One of two people lifts a 70 kg underwater vehicle by this handle, on top of its tail. Distances run aft from the tail's front joint face.
- Load: 1,050 N upward, a jerk included.
- Grip: a gloved hand, 90 wide and 25 thick.
- Tail surface: round, Ø230 at the datum, tapering aft along an arc of radius 680 that is tangent there.
- Fixing: four M5 threads square to the surface, at 57, ±8.5° from the top, and at 143, ±9.5°. Each screw clamps a steel sleeve, Ø8 with a Ø13 flange whose underside is 6.5 above the surface.
- Nothing may cross the joint face. The joint's screw heads, 10 aft of it and from 38 mm off the middle plane outward, must stay free.
- Salt water, sun and deck knocks. Twenty a year.

For 20 a year a mould does not pay, so the handle is sintered in PA12, sanded and painted. Printing also gives a foot that follows the tapering tail exactly.

The grip is an upright plate 18 thick, with 3 mm rounded edges and a slot of 100 × 30 for the glove. The bar above the slot is 18 high. Taken as a beam fixed at both ends it sees 1,050 × 100 / 8 = 13 N·m, about 14 MPa, against 48 at rupture.

The foot is 7 thick, 56 wide and 196 long, so it stays behind the joint and inside its screws. A hollow slope of radius 40 leads from foot to plate, because a sharp corner there would start a crack. Each sleeve sits in a well with a rounded root, and its flange holds the nylon down without squeezing it.

The model, in CadQuery:

```python
"""Aft handle.

Stations run forward along x, and the tail's front joint face is at 455: a place 57 aft of it is station 398.
The finished handle has its origin on the tail's axis at that face, with x forward and z up.
"""

import math
import cadquery as cq

HULL_R = 115

TAIL_SEAM = 455
TAIL_END = 64
TAIL_ARC, TAIL_SLOPE = 680, 18
CONE_X = TAIL_SEAM - TAIL_ARC * math.sin(math.radians(TAIL_SLOPE))


def skin_r(x):
    if x < CONE_X:
        return skin_r(CONE_X) - (CONE_X - x) * math.tan(math.radians(TAIL_SLOPE))
    return HULL_R - TAIL_ARC + math.sqrt(TAIL_ARC**2 - (TAIL_SEAM - x) ** 2)


def on_skin(x, angle):
    """A place on the skin whose z is square to it."""
    slope = math.degrees(math.atan2(skin_r(x + 0.1) - skin_r(x - 0.1), 0.2))
    return cq.Location((x - TAIL_SEAM, 0, 0), (1, 0, 0), angle) * cq.Location((0, 0, skin_r(x)), (0, 1, 0), -slope)


HANDLE_T = 18
HANDLE_EDGE = 3
HANDLE_FOOT_T, HANDLE_FOOT_WIDTH, HANDLE_SEAT, WELL_ROOT, BLEND_ARC = 7, 56, 6.5, 1.8, 40
LIMITER_D = 8
LIMITER_FLANGE_D = 13
AFT_HANDLE = [(448, 80), (256, 80), (292, 174), (448, 174)]
AFT_HANDLE_SLOT, AFT_HANDLE_FOOT = (368, 141, 100, 30), (256, 452)
AFT_HANDLE_BLEND = (284, 422, 18)
AFT_HANDLE_SCREWS = [on_skin(x, side * a) for x, a in ((312, 9.5), (398, 8.5)) for side in (-1, 1)]


def tail_skin(grow=0):
    """The tail, grown outward; its origin is at the seam."""
    middle = (CONE_X + TAIL_SEAM) / 2
    return (
        cq.Workplane("XY")
        .moveTo(TAIL_END - TAIL_SEAM, 0)
        .lineTo(TAIL_END - TAIL_SEAM, skin_r(TAIL_END) + grow)
        .lineTo(CONE_X - TAIL_SEAM, skin_r(CONE_X) + grow)
        .threePointArc((middle - TAIL_SEAM, skin_r(middle) + grow), (0, HULL_R + grow))
        .lineTo(0, 0)
        .close()
        .revolve(360, (0, 0, 0), (1, 0, 0))
    )


def grip_slot(grow, depth):
    """The hand opening, grown all round, reaching this far to each side."""
    x, z, length, height = AFT_HANDLE_SLOT
    return (
        cq.Workplane("XZ")
        .center(x - TAIL_SEAM, z)
        .slot2D(length + 2 * grow, height + 2 * grow)
        .extrude(depth, both=True)
    )


def upright_plate():
    """A plate with rounded edges on the middle plane, from a side outline in stations."""
    return (
        cq.Workplane("XZ")
        .polyline([(x - TAIL_SEAM, z) for x, z in AFT_HANDLE])
        .close()
        .extrude(HANDLE_T / 2, both=True)
        .edges("|Y").edges(">Z").edges("<X")
        .fillet(18)
        .cut(grip_slot(0, HANDLE_T))
        .faces("|Y").edges()
        .fillet(HANDLE_EDGE)
    )


def foot_plate():
    """A foot with rounded edges, still solid down to half the hull's radius."""
    start, end = AFT_HANDLE_FOOT
    return (
        cq.Workplane("XY", origin=((start + end) / 2 - TAIL_SEAM, 0, HULL_R / 2))
        .rect(end - start, HANDLE_FOOT_WIDTH)
        .extrude(HULL_R)
        .edges("|Z")
        .fillet(14)
        .intersect(tail_skin(HANDLE_FOOT_T))
        .faces(">Z").edges()
        .fillet(HANDLE_EDGE)
    )


def blend_half(height):
    """Half the section of the blend, standing on the crown."""
    toe = HANDLE_FOOT_WIDTH / 2 - 1
    return (
        cq.Workplane("YZ", origin=(0, 0, HULL_R))
        .moveTo(HANDLE_T / 2 - 1, height)
        .lineTo(0, height)
        .lineTo(0, -height)
        .lineTo(toe, -height)
        .lineTo(toe, 1)
        .radiusArc((HANDLE_T / 2 - 1, height), BLEND_ARC)
        .close()
    )


def root_blend():
    """A hollow slope from a handle's foot up to its sides; it follows the crown's arc, which is highest at the seam."""
    start, end, height = AFT_HANDLE_BLEND
    aft, fore = [math.degrees(math.asin((x - TAIL_SEAM) / TAIL_ARC)) for x in (start, end)]
    pivot = (0, 0, HULL_R - TAIL_ARC), (0, 1, HULL_R - TAIL_ARC)

    aft_end = blend_half(height).revolve(180, (0, 0, 0), (0, 1, 0)).rotate(*pivot, aft)
    fore_end = blend_half(height).revolve(180, (0, 0, 0), (0, -1, 0)).rotate(*pivot, fore)
    side = blend_half(height).revolve(fore - aft, (0, -TAIL_ARC, 0), (1, -TAIL_ARC, 0)).rotate(*pivot, aft)
    return aft_end.union(side).union(fore_end).union(side.mirror("XZ"))


def sleeve_well():
    return (
        cq.Workplane("XY")
        .circle(LIMITER_FLANGE_D / 2 + WELL_ROOT)
        .extrude(30)
        .faces("<Z").edges()
        .fillet(WELL_ROOT)
        .union(cq.Workplane("XY").circle(LIMITER_D / 2 + 0.3).extrude(-2 * HANDLE_FOOT_T))
    )


# The plate, blended into a foot that follows the skin, with a well for each sleeve.
result = (
    root_blend()
    .cut(grip_slot(HANDLE_EDGE + 0.5, HANDLE_FOOT_WIDTH))
    .union(foot_plate())
    .union(upright_plate())
    .cut(tail_skin())
)
well = sleeve_well().val()
for screw in AFT_HANDLE_SCREWS:
    result = result.cut(cq.Workplane(obj=well.moved(screw * cq.Location((0, 0, HANDLE_SEAT)))))
```
